- Covers the joint between two lengths of rubber-faced bumper on a transfer cart, from above.
- The joint is a gap of 3 mm. The bumper's top is level and flat to 21 mm out from the body, then rounds down; the bumper is 38 mm deep.
- Body side: a flat, upright steel skin with two M4 nuts, 36 mm apart, centred on the joint and 12 mm above the bumper's top.
- Loads: knocks from shoes and trolleys only. It must not stop the bumper's face from being pressed in.
- Indoors, in plain view.
- Must come off with a hand tool.
- Needed: 120 a year.

A plain angle does the job: one leg on the skin, one lying on the bumper. It is laser-cut from 1.5 mm DC01 and bent once, with a 1.5 mm inside radius, then painted.

The level leg reaches 24 mm out. That covers the flat top and ends 3 mm past where the rubber starts to round down, 14 mm short of the bumper's face, so the face can still be pressed in. The part is 52 mm wide, which laps each bumper end by more than 24 mm.

The upright leg is 18 mm high, enough to leave 6 mm of sheet above the screw centres. Its two 4.5 mm holes give the M4 screws a little play, so the bracket can be set down on the bumper before it is tightened. The screws face outward, where a key reaches them.

CAD program (CadQuery, mm):

```python
"""Joint bracket."""

import cadquery as cq

SIDES = (-1, 1)
CLEAR = {3: 3.4, 4: 4.5, 5: 5.5, 6: 6.6, 8: 9, 10: 11, 12: 13.5}
BRACKET_W, BRACKET_H, BRACKET_OUT, BRACKET_T, BRACKET_PITCH, BRACKET_SCREW_H = 52, 18, 24, 1.5, 36, 12


def drilled(body, plane, points, diameter, depth):
    """Holes that go from a plane into the open part, against the plane's normal."""
    return body.cut(plane.pushPoints(points).circle(diameter / 2).extrude(-depth))


def folded(plane, height, out, thickness, radius):
    """The section of a strip that is bent once, with that inside radius."""
    bend = radius + thickness
    return (
        cq.Workplane(plane)
        .moveTo(0, height)
        .lineTo(0, bend)
        .tangentArcPoint((-bend, 0), relative=False)
        .lineTo(-out, 0)
        .lineTo(-out, thickness)
        .lineTo(-bend, thickness)
        .tangentArcPoint((-thickness, bend), relative=False)
        .lineTo(-thickness, height)
        .close()
    )


BRACKET_EYES = [(s * BRACKET_PITCH / 2, BRACKET_SCREW_H) for s in SIDES]

bracket = folded("YZ", BRACKET_H, BRACKET_OUT, BRACKET_T, BRACKET_T).extrude(BRACKET_W / 2, both=True)
bracket = drilled(bracket, cq.Workplane("XZ").workplane(offset=BRACKET_T), BRACKET_EYES, CLEAR[4], BRACKET_T)

result = bracket
```
